A large robot stands on a three-legged steel stand, and you have the leg. Heights are from the floor. Below it is a foot plate, 300 × 330 mm, with its top at 25 mm. Above it is a beam 140 mm wide, with 10 mm rounded corners and its underside at 621 mm.

On two of the three legs, a pair of 10 mm knee plates also meets one side. Their outer faces are 120 mm apart, and both need flat metal under them.

The worst case is an emergency stop at full stretch: 61 kN down or 53 kN up in one leg, together with 2.6 kN m of bending. The stand is splashed with coolant and hosed down. We need 900 legs a year, all the same.

The leg has to fill 621 − 25 = 596 mm and carry push, pull and bending from any side, so a closed square section suits it. I take S235 tube, which welds easily to foot, beam and knee plates, and saw it square at both ends. No other work is needed before welding and painting.

The width is 140 mm, to stand flush under the beam. Two of the leg's walls then meet the beam's rounded corners, with a gap that opens from 0.8 mm at the inside to 10 mm at the outside. The weld has to fill this groove.

With 10 mm outer corners the leg leaves a flat of exactly 120 mm, which is what the knee plates need. Cold-formed tube with this wall may have corners of up to 14.4 mm, though, and then a flat of only 111 mm. So the order must name hot-finished tube with corners of 10 mm at most.

The wall is 6 mm. The section is about 3,140 mm², so 61 kN gives 19 MPa, and the bending adds about as much. That is far below the 235 MPa yield. The width is therefore set by the neighbours, and the spare strength goes into stiffness under a moving arm.

The model, in CadQuery:

```python
"""Leg. It is drawn lying along x: x = 0 is its lower end, on the foot plate, 25 mm above the floor."""

import cadquery as cq

STOCK = 3  # on the faces of a casting that are machined
PEDESTAL_HEIGHT = 770
TOP_THICKNESS = 50 - STOCK
FOOT_THICKNESS = 25
LEG, BEAM_HEIGHT, TUBE_WALL, TUBE_CORNER = 140, 100, 6, 4
LUG_SHIM = (17, 40, 2)
BEAM_Z = PEDESTAL_HEIGHT - TOP_THICKNESS - LUG_SHIM[2] - BEAM_HEIGHT / 2
LEG_LENGTH = BEAM_Z - BEAM_HEIGHT / 2 - FOOT_THICKNESS


def beam(length, width=LEG, height=BEAM_HEIGHT, wall=TUBE_WALL):
    """A rectangular tube along x."""
    bore = (
        cq.Workplane("XY")
        .box(length, width - 2 * wall, height - 2 * wall, centered=(False, True, True))
        .edges("|X")
        .fillet(TUBE_CORNER)
    )
    return (
        cq.Workplane("XY")
        .box(length, width, height, centered=(False, True, True))
        .edges("|X")
        .fillet(wall + TUBE_CORNER)
        .cut(bore)
    )


result = beam(LEG_LENGTH, height=LEG)
```
